The barrel closes the dry room behind a vibrating plate and supplies the force that keeps the plate on its seal. Distances run back from the body's collar face.

- Body: M26 × 1 male thread from 3.5 to 9; O-ring 24 × 1.5 in a 24 mm groove from 1.5 to 3.5; a 24.6 mm crown reaching 14.
- Clamping sleeve: 24.6 mm across, back face at 21.5, to be pressed there; a 14 mm neck continues rearward.
- Rear cap: seats at 32. Its M20 × 1 thread lies between 22 and 26.5. O-ring 22 × 1.5 on a 22 mm seat, backed by a 24.2 mm land 1.2 long.
- Liquid pressure pushes the sleeve back with 76 N, besides the seal's own force.
- Bracket plates lie 17.5 from the axis on two sides.
- Chemical spray outside, 15 to 40 °C. Quantity: 300 a year.

Tightening has to end on the sleeve, not on the collar, so the barrel starts 0.3 mm behind the collar face. An inner shoulder at 21.5 mm, between a 25 mm bore and the M20 thread, does the pressing.

PCTFE resists the spray and holds a fine thread; the piece is turned from rod. At 29 mm outside it leaves 1.5 mm over the M26 thread. The 76 N thrust then gives 76 / (π × 27.5 × 1.5) = 0.6 MPa, so wall thickness is set by machining.

Both seal bores, 26.4 and 24.4 mm, leave the O-rings a 1.2 mm gap and are wider than the threads beside them, so neither ring touches the barrel's threads. A 20° ramp leads each ring in. The front lip thins to under 1 mm at its ramp, which is acceptable because the clamp load enters at the thread behind it.

The model, in CadQuery:

```python
"""Barrel."""

from math import radians, tan
import cadquery as cq

BREAK = 0.3  # broken edges
PITCH = 1
RELIEF_W = 2
GLAND = 1.2
RAMP_L, RAMP_ANGLE = 1.2, 20  # leads an O-ring into its bore
RAMP = 2 * RAMP_L * tan(radians(RAMP_ANGLE))
NOSE_L = 10
COLLAR_L = 18
SPIGOT_THREAD, SPIGOT_L, SPIGOT_LAND = 26, 9, 1.5
BARREL_SEAL = 24  # the O-ring in the spigot's relief keeps spray out of the dry room; both its seats lie clear of the thread's roots
COLLAR_Z = NOSE_L + COLLAR_L
PLATE_Z = COLLAR_Z + SPIGOT_L
PLATE_T = 2.2  # half a wavelength of tantalum
SLEEVE_L = 10.3
SLEEVE_Z = PLATE_Z + PLATE_T
SHOULDER_Z = SLEEVE_Z + SLEEVE_L
BARREL_D, BARREL_L = 29, 32
BARREL_BORE, CAP_GLAND_L = 25, 3.7
BARREL_GAP = 0.3  # to the collar, so that the barrel always clamps the plate on its seat
CAP_THREAD = 20
CAP_SEAL = 22
MOUTH_D, MOUTH_L = BARREL_SEAL + 2 * GLAND, SPIGOT_LAND + RELIEF_W
CAP_GLAND_D = CAP_SEAL + 2 * GLAND
BARREL_THREAD_END = SPIGOT_L + PITCH
BORE_END = SHOULDER_Z - COLLAR_Z  # its shoulder presses the sleeve

# half section: (radius, z)
profile = [
    (BARREL_D / 2 - BREAK, BARREL_GAP),
    (BARREL_D / 2, BARREL_GAP + BREAK),
    (BARREL_D / 2, BARREL_L - BREAK),
    (BARREL_D / 2 - BREAK, BARREL_L),
    # The lead-in at the mouth of a seal's bore.
    ((CAP_GLAND_D + RAMP) / 2, BARREL_L),
    (CAP_GLAND_D / 2, BARREL_L - RAMP_L),
    (CAP_GLAND_D / 2, BARREL_L - CAP_GLAND_L),
    (CAP_THREAD / 2, BARREL_L - CAP_GLAND_L),
    (CAP_THREAD / 2, BORE_END),
    (BARREL_BORE / 2, BORE_END),
    (BARREL_BORE / 2, BARREL_THREAD_END),
    (SPIGOT_THREAD / 2, BARREL_THREAD_END),
    (SPIGOT_THREAD / 2, MOUTH_L),
    (MOUTH_D / 2, MOUTH_L),
    (MOUTH_D / 2, BARREL_GAP + RAMP_L),
    ((MOUTH_D + RAMP) / 2, BARREL_GAP),
]

result = cq.Workplane("XZ").polyline(profile).close().revolve(360, (0, 0), (0, 1))
```
